Needed 200 times a year, this shaft carries the twist motion along a painting robot's wrist, from a pressed-on spur gear to a mitre gear, at 0.64 N·m rated, 1.9 N·m peak and up to 5,000 rpm. From its rear end the spur gear, with a bore just under 10 mm and a 3 × 3 × 8 key, sits at 0 to 15.5 mm, a needle bearing 10 × 14 × 10 without an inner ring at 16 to 26 mm, a bearing 6 × 13 × 5 at 324 to 329 mm and the mitre gear, 6 mm bore with a 2 × 2 × 6 key, at 329 to 337 mm including the 0.3 mm shim behind it. It turns in grease inside a second rotating shaft whose bore is 11 mm.

The needles roll directly on this shaft, so its surface must be hard and ground. Induction-hardened 10 mm rod is sold in that state, and most of the 337 mm length needs no further work. It leaves 0.5 mm all round inside the outer shaft.

Only the front 13 mm are turned down to 6 mm and ground 0.005 mm over size, as a press seat for the small bearing and the mitre gear. The step is the bearing's shoulder. The key seat there leaves a depth of 4.8 mm. Even a round of that size would see only 16 × 1,900/(π × 4.8³) = 87 MPa of shear at 1.9 N·m.

The key seats are milled 1.8 mm deep under the spur gear and 1.2 mm deep under the mitre gear.

Between its bearings the shaft spans about 305 mm. Its first critical speed is near 13,000 rpm, well above 5,000 rpm, so no bearing is needed in the middle.

The part in FreeCAD (millimetres):

```python
"""Inner side shaft."""

import FreeCAD as App
import Part
from FreeCAD import Vector

LEAD_IN = 0.5  # chamfer of seats and shaft ends
J5 = 0.005
KEY_10 = (3, 3, 8, 1.8)  # DIN 6885: w, h, length, sunk
KEY_6 = (2, 2, 6, 1.2)
B686 = (6, 13, 5)  # d, od, b
HK1010 = (10, 14, 10)
GEAR_GAP = 6
HUB_NOSE = -351
FRONT_TWIST_X = HUB_NOSE + GEAR_GAP  # rear face of the spur gear and end of the shaft, from the wrist centre
MITRE_TOE = 8
MITRE_BACK = 16
# for a mitre gear and the bearing behind it; its key, from the shaft's end
MITRE_JOURNAL = (B686[0] + J5, MITRE_BACK + B686[2] - MITRE_TOE)
MITRE_KEY = (MITRE_BACK - MITRE_TOE) / 2
INNER_L = -MITRE_TOE - FRONT_TWIST_X
INNER_KEY = 8


def key_seat(d, key, z):
    """The cutter for a key seat on the +x side of a shaft."""
    w, h, length, sunk = key
    x, r = d / 2 - sunk, w / 2
    low, high = z - length / 2 + r, z + length / 2 - r
    a, b = Vector(x, -r, low), Vector(x, r, low)
    c, e = Vector(x, r, high), Vector(x, -r, high)
    wire = Part.Wire([
        Part.Arc(a, Vector(x, 0, low - r), b).toShape(),
        Part.LineSegment(b, c).toShape(),
        Part.Arc(c, Vector(x, 0, high + r), e).toShape(),
        Part.LineSegment(e, a).toShape(),
    ])
    return Part.Face(wire).extrude(Vector(h, 0, 0))


journal_d, journal_l = MITRE_JOURNAL
shoulder = INNER_L - journal_l
shaft = Part.makeCylinder(HK1010[0] / 2, shoulder)
shaft = shaft.fuse(Part.makeCylinder(journal_d / 2, journal_l, Vector(0, 0, shoulder))).removeSplitter()

# each edge that stands out, so not the root of the journal
rims = [
    e for e in shaft.Edges
    if isinstance(e.Curve, Part.Circle)
    and (e.Curve.Radius > journal_d / 2 + 0.1 or e.Curve.Center.z > INNER_L - 0.1)
]
shaft = shaft.makeChamfer(LEAD_IN, rims)

shaft = shaft.cut(key_seat(HK1010[0], KEY_10, INNER_KEY))
shaft = shaft.cut(key_seat(B686[0], KEY_6, INNER_L - MITRE_KEY))

result = shaft
Part.show(result)
```
